When no juicer is fitted, this part closes the drive opening on top of a mixer's head and keeps flour and splashes out. It pushes by hand on a round boss 21.5 mm across that stands 8 mm above a 23.7 mm shoulder and carries an O-ring of 1 mm cord in a groove 20 mm across, 4 mm above that shoulder; the shaft inside ends below the boss's top. Behind the boss, the toe of the mixer's bakelite handle stands 13 mm from the boss's axis and rises 10 mm above the shoulder. The cook must be able to pull it off with wet fingers, it is in plain view, and 60,000 are made a year.

The O-ring can both seal and hold, so the cap needs no thread or catch. Its bore is 21.6 mm, 0.05 mm a side over the boss, and squeezes the 1 mm cord to 0.8 mm. A 0.4 mm chamfer at the mouth leads it over the ring.

The bore is 9 mm deep for a boss of 8 mm, so the rim meets the shoulder before the roof touches. The roof is 1.5 mm thick in the middle.

For wet fingers, a lip 1.2 mm high stands out 0.5 mm round the top, where a nail can catch it. Overall the cap is 25.7 mm across and 11.5 mm high.

The handle's toe sets the height. The lip reaches to within 0.15 mm of the toe's face, less than the castings and a long bakelite moulding can hold. On a cap 11 mm high its underside would lie 0.2 mm below the toe's top, so a handle that comes out long could keep the cap off its shoulder. At 11.5 mm the lip passes 0.3 mm above the toe, and the wall under it stands 0.65 mm clear of the toe's face.

Zinc die casting gives the lip and a smooth skin for chrome plating. The die parts just under the lip, where the line is hidden. Only the bore is turned, since the O-ring's squeeze depends on it.

The model, in CadQuery:

```python
"""Top cap."""

import cadquery as cq

CAP_D = 24.5
CAP_H = 11.5  # the lip passes above the handle's toe
CAP_LIP = 1.2
CAP_BORE = 21.6
CAP_LEAD = 0.4

r, bore = CAP_D / 2, CAP_BORE / 2

result = (
    cq.Workplane("XZ")
    .moveTo(bore, CAP_LEAD)
    .lineTo(bore + CAP_LEAD, 0)
    .lineTo(r - 0.1, 0)
    .lineTo(r + 0.1, CAP_H - CAP_LIP)
    .lineTo(r + 0.6, CAP_H - CAP_LIP)
    .lineTo(r + 0.6, CAP_H - 0.6)
    .tangentArcPoint((r, CAP_H), relative=False)
    .lineTo(0, CAP_H)
    .lineTo(0, CAP_H - 1.5)
    .lineTo(9.5, CAP_H - 1.5)
    .lineTo(9.8, CAP_H - 2.5)
    .lineTo(bore, CAP_H - 2.5)
    .close()
    .revolve(360, (0, 0, 0), (0, 1, 0))
)
```
